- One sits at each end of an alternator rotor. It ties together the rods that hold the field coils' ends, and takes the balance weights.
- Datum: shaft axis, and the rods' end face.
- Twelve rods of 20 mm, three to a pole: 180 mm out along the pole, and 0 and 45 mm either side of the pole's middle. They are of S355 steel.
- The coil ends stop 20 mm short of the rods' ends.
- The rotor is lowered through a 450 mm bore.
- At the 2150 rpm trip speed each coil end, about 2.5 kg, pushes its three rods outward with 2.5 × 225² × 0.147 = 19 kN.
- Weights: hexagons 30 mm across flats with an M10 stud, up to 200 g, screwed in from outside. Together they must be able to correct an unbalance in any direction.
- 800 a year.

Without a tie, the rods would stand out of the core as free cantilevers under the coils' pull. A flat ring joins all twelve tips, and the pulls of opposite poles balance through it.

It is laser-cut from 10 mm S235, which welds well to the rods. That thickness leaves 10 mm of air to the coil ends and gives the M10 weights a thread as long as their diameter. The outside is 420 mm, so it passes the bore with 15 mm to spare all round. The 320 mm bore leaves 9.5 mm of metal inside the rods' holes. These are 21 mm wide: holes of 20.1 mm would leave 0.05 mm round each rod, while laser-cut holes in 10 mm plate can lie 0.1 mm out of place, so the ring would not go over all twelve rods at once. The weld easily bridges the 0.5 mm all round.

The twelve M10 holes lie on a 380 mm circle, three in each space between the rod groups, 15° apart. That is 49.6 mm from hole to hole, so hexagons 34.6 mm over their corners fit side by side. A 200 g weight there corrects 0.2 × 190 = 38 kg mm.

CAD program (CadQuery, mm):

```python
"""Balance ring."""

from math import cos, radians, sin
import cadquery as cq


def row(middle, pitch, count):
    return [middle + pitch * (i - (count - 1) / 2) for i in range(count)]


def circle(diameter, count, start=0):
    return [(diameter / 2 * cos(radians(start + 360 * i / count)), diameter / 2 * sin(radians(start + 360 * i / count))) for i in range(count)]


WELD_GAP = 1  # added to the rods' diameter for the holes in which they are welded, so that the ring goes over all twelve
SHOE_R = 170
SUPPORT_D = 20
SUPPORT_Y = row(0, 45, 3)
BALANCE_RING_D, BALANCE_RING_T, BALANCE_R, BALANCE_ANGLES = (320, 420), 10, 190, row(45, 15, 3)  # a ring ties the rods at each end, and takes the weights

SUPPORT_R = SHOE_R + SUPPORT_D / 2
SUPPORT_SPOTS = [spot for y in SUPPORT_Y for side in (-SUPPORT_R, SUPPORT_R) for spot in ((y, side), (side, y))]
BALANCE_SPOTS = [spot for angle in BALANCE_ANGLES for spot in circle(2 * BALANCE_R, 4, angle)]

ring = (
    cq.Workplane("YZ")
    .workplane(offset=-BALANCE_RING_T)
    .circle(BALANCE_RING_D[1] / 2)
    .circle(BALANCE_RING_D[0] / 2)
    .pushPoints(SUPPORT_SPOTS)
    .circle((SUPPORT_D + WELD_GAP) / 2)
    .pushPoints(BALANCE_SPOTS)
    .circle(10 / 2)
    .extrude(BALANCE_RING_T)
)

result = ring
```
